A 400 V plug's front guides four pins into an IEC 60309-2 socket: shroud 57.3 mm outside, 49.7 inside, 45 deep, with a key 6 x 4.4 x 14.5 mm at its mouth. From the face that meets the grip's collar (77.6 across), the grip's three-start 63 x 2.5 thread, one start thicker so that the front enters one way only, lies 5.1 to 17.2 mm back and its 64 mm sealing bore ahead of that, for a 60 x 2 O-ring; a lock bolt 5 mm wide rises 1.8 mm past it at radius 34 to 36.8, in line with the key; a stop rib stands at radius 34.3 to 36.6, a quarter turn anticlockwise from the key as seen from the mouth, with its stop face 3 mm to the key's side of that line. One 8 mm earth pin, in line with the key, and three 6 mm pins at quarter turns from it on a 25 mm circle have 10.5 mm barrels whose shoulders lie 15 mm back and pull with 37.5 N each. Two carrier hooks, 10 mm wide, catch 6.5 mm back at radius 28.2, one in line with the key and one opposite. Outdoors, 100,000 a year.

Live pins pass through this piece, so it is flame-retardant PA6, moulded in one with shroud, flange and spigot. The shroud's draft, 0.5 degrees outside and 1 degree inside, makes it slimmer outside and wider inside towards the mouth, so it stays within the socket's limits.

Four bosses run 15 mm back from the floor. They guide each pin, with 0.1 mm of radial play at the floor, and stop its barrel; the worst, at the 8 mm pin, bears about 37.5/21 = 1.8 MPa. The O-ring's groove is 60.7 mm across its floor, which leaves 1.65 mm for a 2 mm cord, a squeeze of 17%.

A notch 5.8 mm wide and 2.05 mm deep, under a small nose on the flange, takes the bolt. A tooth 3 mm high meets the rib. With a lead of 7.5 mm it passes clear over the rib one turn earlier. The spigot's thread needs the grip's thicker start, timed to the tooth; with three equal starts the front could enter a third of a turn out, and the notch would miss the bolt. Windows for the hooks open sideways, along the mould's slides, and a 2 mm slot cores out the key.

CAD program (FreeCAD, mm):

```python
"""Front body."""

import FreeCAD as App
import Part
from FreeCAD import Vector
import math

DRAFT = 0.5
SLOPE = math.tan(math.radians(DRAFT))
SHROUD_R, SHROUD_BORE_R, SHROUD_L = 57.3 / 2, 49.7 / 2, 45
PIN_CIRCLE_R = 12.5
PHASE_D, EARTH_D = 6, 8
POLES = (0, 90, 180, 270)  # earth first
KEY_W, KEY_L, KEY_X, KEY_HEEL = 6, 14.5, 33, 1.8
KEY_SLOT_W, KEY_SLOT_L = 2, 9.5  # cores out the key
FLANGE_R, FLANGE_T, FLANGE_RIM_T = 39.2, 3, 2.9
NOSE_X, NOSE_W = 40.2, 8
SPIGOT_R = 31.5
SPIGOT_L = 15
SPIGOT_BORE_R = 27.8
TOOTH_W, TOOTH_T, TOOTH_H = 6, 1.7, 3  # it meets a rib in the collar's groove as the lock's notch reaches the bolt
BOSS_WALL, PIN_PLAY = 1.8, 0.1
ORING_LAND_R = 31.7
ORING_GROOVE_R = 30.35
ORING_Z, ORING_GROOVE_W, ORING_LAND_L = -2.3, 2.6, 4.6
HOOK_W = 10
HOOK_L = 8.5
HOOK_PLAY = 0.2
HOOK_WINDOW_H = 1.8
GROOVE_R = 34.3
GROOVE_W = 2.3
SLIDE_X = 34
SLIDE_PLAY = 0.25
BOLT_W, BOLT_L, NOTCH_PLAY = 5, 1.8, 0.4


def section(*corners):
    """A closed outline; a corner's third number rounds it."""
    points = [Vector(corner[0], corner[1], 0) for corner in corners]
    runs = []
    for i, corner in enumerate(corners):
        point = points[i]
        if len(corner) == 3:
            radius = corner[2]
            back = (points[i - 1] - point).normalize()
            ahead = (points[(i + 1) % len(points)] - point).normalize()
            half = back.getAngle(ahead) / 2
            reach = radius / math.tan(half)
            middle = point + (back + ahead).normalize() * (radius / math.sin(half) - radius)
            runs.append([point + back * reach, middle, point + ahead * reach])
        else:
            runs.append([point])
    edges = []
    for run, following in zip(runs, runs[1:] + runs[:1]):
        if len(run) == 3:
            edges.append(Part.Arc(*run).toShape())
        edges.append(Part.makeLine(run[-1], following[0]))
    return Part.Face(Part.Wire(edges))


def turned(*corners):
    """The solid of an outline (radius, z) about the upright axis."""
    outline = section(*corners).rotated(Vector(0, 0, 0), Vector(1, 0, 0), 90)
    return outline.revolve(Vector(0, 0, 0), Vector(0, 0, 1), 360)


def key_slot(x, grow):
    """The outline of the key's slot at x, wider by grow all round."""
    radius = KEY_SLOT_W / 2 + grow
    middle = FLANGE_T + SHROUD_L - KEY_L / 2
    low = middle - (KEY_SLOT_L - KEY_SLOT_W) / 2
    high = middle + (KEY_SLOT_L - KEY_SLOT_W) / 2
    return Part.Wire([
        Part.makeLine(Vector(x, radius, low), Vector(x, radius, high)),
        Part.Arc(Vector(x, radius, high), Vector(x, 0, high + radius), Vector(x, -radius, high)).toShape(),
        Part.makeLine(Vector(x, -radius, high), Vector(x, -radius, low)),
        Part.Arc(Vector(x, -radius, low), Vector(x, 0, low - radius), Vector(x, radius, low)).toShape(),
    ])


def hook_window():
    """The opening in the spigot that a hook of the carrier snaps into."""
    width = HOOK_W + 0.4
    return Part.makeBox(5, width, HOOK_WINDOW_H,
                        Vector((SPIGOT_R + SPIGOT_BORE_R) / 2 - 2.5, -width / 2, HOOK_L - HOOK_PLAY - SPIGOT_L))


mouth, taper = FLANGE_T + SHROUD_L, SHROUD_L * SLOPE
groove_rear, groove_front = ORING_Z - ORING_GROOVE_W / 2, ORING_Z + ORING_GROOVE_W / 2

# spigot with the O-ring's groove, flange, shroud and floor
body = turned((0, 0), (SPIGOT_BORE_R - SPIGOT_L * SLOPE, 0, 0.8), (SPIGOT_BORE_R, -SPIGOT_L, 0.4), (SPIGOT_R - 0.8, -SPIGOT_L),
              (SPIGOT_R, 0.8 - SPIGOT_L), (SPIGOT_R, -ORING_LAND_L), (ORING_LAND_R, 0.3 - ORING_LAND_L), (ORING_LAND_R, groove_rear),
              (ORING_GROOVE_R, groove_rear, 0.3), (ORING_GROOVE_R, groove_front, 0.3), (ORING_LAND_R, groove_front), (ORING_LAND_R, 0),
              (FLANGE_R, 0, 0.4), (FLANGE_R, FLANGE_RIM_T, 0.6), (SHROUD_R, FLANGE_T, 0.8),
              (SHROUD_R - taper, mouth, 0.7), (SHROUD_BORE_R + 2 * taper, mouth, 0.5), (SHROUD_BORE_R, FLANGE_T, 0.6), (0, FLANGE_T))

for length, less in ((KEY_L - KEY_HEEL, 0), (KEY_L, 0.3)):  # key, with a step at its heel
    half = KEY_W / 2 - less
    key = section((SHROUD_R - 2, -half), (KEY_X - less, 0.1 - half, 1.2), (KEY_X - less, half - 0.1, 1.2), (SHROUD_R - 2, half))
    key.translate(Vector(0, 0, mouth - length))
    body = body.fuse(key.extrude(Vector(0, 0, length))).removeSplitter()
slot_grow = (KEY_X - SHROUD_R) * math.tan(math.radians(1))
body = body.cut(Part.makeLoft([key_slot(SHROUD_R, 0), key_slot(KEY_X, slot_grow)], True, True))

# nose over the lock's notch
nose = section((FLANGE_R - 3, -NOSE_W), (NOSE_X, -NOSE_W / 2, 4), (NOSE_X, NOSE_W / 2, 4), (FLANGE_R - 3, NOSE_W))
body = body.fuse(nose.extrude(Vector(0, 0, FLANGE_RIM_T))).removeSplitter()
notch_w = BOLT_W + 2 * NOTCH_PLAY
body = body.cut(Part.makeBox(NOSE_X, notch_w, BOLT_L + SLIDE_PLAY, Vector(SLIDE_X - NOTCH_PLAY, -notch_w / 2, 0)))

# stop tooth
tooth_y = GROOVE_R + GROOVE_W / 2 - 0.05
tooth = Part.makeBox(TOOTH_W, TOOTH_T, TOOTH_H, Vector(-TOOTH_W / 2, tooth_y - TOOTH_T / 2, -TOOTH_H))
body = body.fuse(tooth).removeSplitter()

for angle in POLES:  # bosses that guide the pins and stop their barrels
    bore = (PHASE_D if angle else EARTH_D) / 2 + PIN_PLAY
    foot = Vector(PIN_CIRCLE_R * math.cos(math.radians(angle)), PIN_CIRCLE_R * math.sin(math.radians(angle)), -SPIGOT_L)
    boss = Part.makeCone(bore + BOSS_WALL, bore + BOSS_WALL + 2 * SPIGOT_L * SLOPE, SPIGOT_L, foot)
    hole = Part.makeCone(bore + (SPIGOT_L + FLANGE_T) * SLOPE, bore, SPIGOT_L + FLANGE_T, foot)
    body = body.fuse(boss).removeSplitter().cut(hole)

for angle in (0, 180):
    body = body.cut(hook_window().rotated(Vector(0, 0, 0), Vector(0, 0, 1), angle))

result = body.removeSplitter()
Part.show(result)
```
